A battery pack of two 18650 cells needs soft mounts, four to a module and 200,000 a year, all the same. Two go between the cells and the circuit board, one along each can, which is 18.6 mm in diameter and 65 mm long. The can's lowest line is held 0.7 mm above the board. The other two go directly below them, in a flat 0.8 mm gap between the pack's sleeve and an insulating sheet. The cells' axes are 18.85 mm apart, and thermistor leads pass through the board midway between them. The mounts must hold the pack without other fasteners, carry a 30 N press on the top of either cell, and be UL 94 V-0.

One piece has to suit a round can and a flat gap, and hold by itself. Double-sided flame-retardant foam tape does both. At 0.8 mm thick it fills the flat gap exactly and is pressed in by 0.1 mm under the can, so it grips there along a band about 2.7 mm wide.

The 30 N on one cell bears on that cell's band alone, 60 mm long, and gives 30 / (60 × 2.7) = 0.19 MPa. The foam's creep at that pressure is still to be tested.

The strip is 60 mm long, 2.5 mm short of the can at each end. At 7 mm wide it stays 5.9 mm from the midline, clear of the thermistor's leads. A steel-rule die cuts it, with corners of 1 mm radius.

The model, in CadQuery:

```python
"""Mounting pad."""

import cadquery as cq

FILM_R = 1
PAD_L = 60
PAD_W = 7
PAD_T = 0.8
length = PAD_L
width = PAD_W
corner = FILM_R
thickness = PAD_T

result = (
    cq.Workplane("XY")
    .rect(length, width)
    .extrude(thickness)
    .edges("|Z")
    .fillet(corner)
)
```
